Under each rotor of a spraying drone, a housing covers the motor controller, cools it and carries the motor: 265 N of lift and 12 N m. Take x from the motor's axis and z from the arm's. Below is a flat cover at z = 25, 64 mm wide and reaching from x = -98 to 50, with M3 screws from beneath at x = -88, -35 and 16, y = ±28, and a 1 mm rubber gasket to be pressed to 0.8. Above, at z = 50, sits the motor's 86 mm foot, with four M4 screws on a 44 mm circle, at 45 degrees to x, and three phase leads in 6 mm bushes at x = -34, y = 0 and ±11. A 136 x 46 mm board, from x = -94, hangs with its upper face at z = 43 on M3 screws at x = -90 and 37, y = ±19. Its hot transistors lie between x = -84 and -46 under a 1.5 mm thermal pad, 34 mm wide, that rests on the board's upper face itself. The motor turns within 56 mm of its axis; behind it there is room up to z = 75. It is washed often. 1,800 a year.

One piece has to be lid, heat sink and motor mount, with fins outside and bosses inside. At 1,800 a year that pays for a die-casting tool; milling each from solid would not be sensible. A380 casts well in thin walls, and paint protects it from spray.

The walls are 2.2 mm with 1.5 degrees of draft, and the roof under the motor is 3 mm. Six lands, 0.8 mm high, reach through the gasket to the cover, so the thrust passes metal to metal and the rubber is pressed by a fifth. Columns inside give each of the six cover screws 9 mm of thread.

The four 4.5 mm holes for the motor's screws open into the housing, and the foot lies on them without a gasket, so washing would work water in. Each hole therefore gets a ring of silicone sealant under the foot when the motor is screwed on. Whoever takes the motor off has to renew it.

A pedestal comes down from the roof to 1.2 mm above the board and squeezes the pad over the transistors. Partly above it, behind the motor, stand eight fins 11 mm high and 2.4 mm thick. They end 61 mm from the axis, 5 mm clear of the turning motor. Holes are drilled and tapped in a jig.

Metal flows badly round sharp inside corners, and the die soon cracks there. The walls, columns, bosses, pedestal and fins therefore all meet the roof in radii of 0.8 mm. A full 1 mm doesn't fit: the outermost fins stand only 0.9 mm from the roof's rounded corners, and two of the bosses 1.9 mm from a column. Between columns and walls the radius is 1.6 mm at the open end, and the draft leaves 1 mm of it at the roof.

The model, in FreeCAD:

```python
"""Controller housing."""

import math
import FreeCAD as App
import Part
from FreeCAD import Vector

PITCH = {3: 0.5, 4: 0.7, 5: 0.8, 6: 1.0}
CLEAR = {3: 3.4, 4: 4.5, 5: 5.5, 6: 6.6}
UP, DOWN = (0, 0, 1), (0, 0, -1)
SIDES = (1, -1)
COVER_TOP = 25
CASE_GASKET_T = 0.8
CASE_X, CASE_W, CASE_Z, CASE_TOP, CASE_WALL, CASE_ROOF, CASE_DRAFT, CASE_CHAMFER = (-98, 50), 64, COVER_TOP + CASE_GASKET_T, 50, 2.2, 3, 1.5, 9
CASE_SCREWS, CASE_BOSS = [(x, s * 28) for x in (-88, -35, 16) for s in SIDES], (10, 4)
CASE_LAND_D = 5
CASE_COLUMN_D, CASE_NOOK, CASE_BLEND = 7, 1.6, 0.8  # a column at its open end; the radii between columns and walls, and at the roof
FIN_X, FIN_H, FIN_T, FINS, FIN_STEP = (-96, -61), 11, 2.4, 8, 8.2
ESC_Z = 43
ESC_SCREWS = [(x, s * 19) for x in (-90, 37) for s in SIDES]
PHASE_X = -34
PHASE_Y = (-11, 0, 11)
PHASE_HOLE = 6
PAD_X = (-84, -46)
PAD_W = 34
PAD_GAP = 1.2
MOTOR_PCD = 44


def polar(r, angle):
    return r * math.cos(math.radians(angle)), r * math.sin(math.radians(angle))


def ring_of(r, count, start=0):
    return [polar(r, start + 360 * k / count) for k in range(count)]


def tan(angle):
    return math.tan(math.radians(angle))


def drilled(at, way, d, depth, **more):
    return {"at": tuple(at), "along": tuple(way), "d": d, "depth": depth, **more}


def tapped(at, way, m, depth, blind=False):
    """A tapped hole; a blind one is drilled three pitches deeper than its thread."""
    return drilled(at, way, m - PITCH[m], depth + 3 * PITCH[m], tap=m, tap_depth=depth, blind=blind)


def cut_holes(shape, table):
    """Cuts a table of holes out of a shape."""
    for hole in table:
        way, r = Vector(*hole["along"]), hole["d"] / 2
        start = Vector(*hole["at"]) - way
        shape = shape.cut(Part.makeCylinder(hole.get("tap", hole["d"]) / 2, hole.get("tap_depth", hole["depth"]) + 1, start, way))
        if hole.get("blind"):
            shape = shape.cut(Part.makeCylinder(r, hole["depth"] + 1, start, way))
            shape = shape.cut(Part.makeCone(r, 0, r / tan(59), start + way * (hole["depth"] + 1), way))
    return shape


def drafted_peg(at, way, d, length, draft=1):
    """A round boss or core pin, d across at its root."""
    return Part.makeCone(d / 2, d / 2 - length * tan(draft), length, Vector(*at), Vector(*way))


def corner(x, y, r, start, end):
    """The arc (x, y, r, start, end) that rounds the corner at x, y."""
    dx, dy = polar(r / math.cos(math.radians((end - start) / 2)), (start + end) / 2)
    return x - dx, y - dy, r, start, end


def rounded_rectangle(x, y, length, width, r):
    a, b = length / 2, width / 2
    return [corner(x - a, y - b, r, 180, 270), corner(x + a, y - b, r, 270, 360),
            corner(x + a, y + b, r, 0, 90), corner(x - a, y + b, r, 90, 180)]


def arc_point(arc, angle, z, inset):
    x, y, r, start, end = arc
    dx, dy = polar(r - inset if end > start else r + inset, angle)
    return Vector(x + dx, y + dy, z)


def tapered(outline, z, height, taper):
    """A drafted solid on a smooth outline of arcs joined by lines; clockwise arcs are hollows."""
    levels = ((z, 0), (z + height, abs(height) * tan(taper)))
    faces, rims = [], ([], [])
    for arc, following in zip(outline, outline[1:] + outline[:1]):
        x, y, r, start, end = arc
        first = [arc_point(arc, start, *level) for level in levels]
        middle = [arc_point(arc, (start + end) / 2, *level) for level in levels]
        last = [arc_point(arc, end, *level) for level in levels]
        after = [arc_point(following, following[3], *level) for level in levels]
        axis = Vector(0, 0, 1 if end > start else -1)
        faces.append(Part.makeLine(first[0], first[1]).revolve(Vector(x, y, 0), axis, abs(end - start)))
        straight = last[0].distanceToPoint(after[0]) > 1e-6
        if straight:
            faces.append(Part.Face(Part.makePolygon([last[0], after[0], after[1], last[1], last[0]])))
        for k, rim in enumerate(rims):
            rim.append(Part.Arc(first[k], middle[k], last[k]).toShape())
            if straight:
                rim.append(Part.makeLine(last[k], after[k]))
    faces += [Part.Face(Part.Wire(rim)) for rim in rims]
    return Part.makeSolid(Part.Shell(faces))


def case_outline(less=0.0):
    (x0, x1), w, c = CASE_X, CASE_W / 2 - less, CASE_CHAMFER - less * 0.6
    r = max(4 - less, 1)
    return [corner(x0 + less, -w, r, 180, 270), corner(x1 - less - c, -w, r, 270, 315), corner(x1 - less, c - w, r, 315, 360),
            corner(x1 - less, w - c, r, 0, 45), corner(x1 - less - c, w, r, 45, 90), corner(x0 + less, w, r, 90, 180)]


def column_outline(x, y):
    """The way round a column that stands in a side wall, with a nook on either side."""
    side, turn = (1, 180) if y > 0 else (-1, 0)
    r, nook_y = CASE_COLUMN_D / 2, CASE_W / 2 - CASE_WALL - CASE_NOOK
    rise = nook_y - abs(y)
    run = math.sqrt((r + CASE_NOOK) ** 2 - rise ** 2)
    tilt = math.degrees(math.atan2(rise, run))
    return [(x + side * run, side * nook_y, CASE_NOOK, turn - 90, turn + tilt),
            (x, y, r, turn + 180 + tilt, turn - tilt),
            (x - side * run, side * nook_y, CASE_NOOK, turn + 180 - tilt, turn + 270)]


MOTOR_SCREWS = ring_of(MOTOR_PCD / 2, 4, 45)  # each hole gets a ring of silicone sealant under the motor's foot
PHASE_HOLES = [(PHASE_X, y) for y in PHASE_Y]
CEILING = CASE_TOP - CASE_ROOF
HOUSING_HOLES = [*(tapped((x, y, COVER_TOP), UP, 3, 9, blind=True) for x, y in CASE_SCREWS), *(tapped((x, y, ESC_Z), UP, 3, 3.8, blind=True) for x, y in ESC_SCREWS),
                 *(drilled((x, y, CASE_TOP), DOWN, CLEAR[4], 6) for x, y in MOTOR_SCREWS), *(drilled((x, y, CASE_TOP), DOWN, PHASE_HOLE, 6) for x, y in PHASE_HOLES)]


def housing_body():
    body = tapered(case_outline(), CASE_Z, CASE_TOP - CASE_Z, CASE_DRAFT)
    for x, y in CASE_SCREWS:
        body = body.fuse(drafted_peg((x, y, CASE_Z), UP, *CASE_BOSS, 5))
        body = body.fuse(drafted_peg((x, y, CASE_Z), DOWN, CASE_LAND_D, CASE_GASKET_T, 5))
    for k in range(FINS):
        fin = rounded_rectangle(sum(FIN_X) / 2, (k - (FINS - 1) / 2) * FIN_STEP, FIN_X[1] - FIN_X[0], FIN_T, 0.8)
        body = body.fuse(tapered(fin, CASE_TOP, FIN_H, CASE_DRAFT))
    body = body.removeSplitter()
    roof = [f for f in body.Faces if abs(f.CenterOfMass.z - CASE_TOP) < 0.1][0]
    roots = [w for w in roof.Wires if not w.isSame(roof.OuterWire)]
    return body.makeFillet(CASE_BLEND, [e for root in roots for e in root.Edges])  # the roots of the fins


drill = True

plan = case_outline(CASE_WALL)
near = [arc for x, y in CASE_SCREWS if y < 0 for arc in column_outline(x, y)]
far = [arc for x, y in reversed(CASE_SCREWS) if y > 0 for arc in column_outline(x, y)]
room = tapered(plan[:1] + near + plan[1:5] + far + plan[5:], CASE_Z, CEILING - CASE_Z, CASE_DRAFT)
for x, y in ESC_SCREWS:
    room = room.cut(drafted_peg((x, y, CEILING), DOWN, 6.5, CEILING - ESC_Z, 2))
pad = rounded_rectangle(sum(PAD_X) / 2, 0, PAD_X[1] - PAD_X[0] + 1, PAD_W + 1, 2.5)
room = room.cut(tapered(pad, CEILING, ESC_Z + PAD_GAP - CEILING, 5)).removeSplitter()
room = room.makeFillet(CASE_BLEND, max(room.Faces, key=lambda f: f.CenterOfMass.z).Edges)  # all that meets the roof from below

part = housing_body().cut(room)
part = cut_holes(part, HOUSING_HOLES if drill else [])

result = part.removeSplitter()
Part.show(result)
```
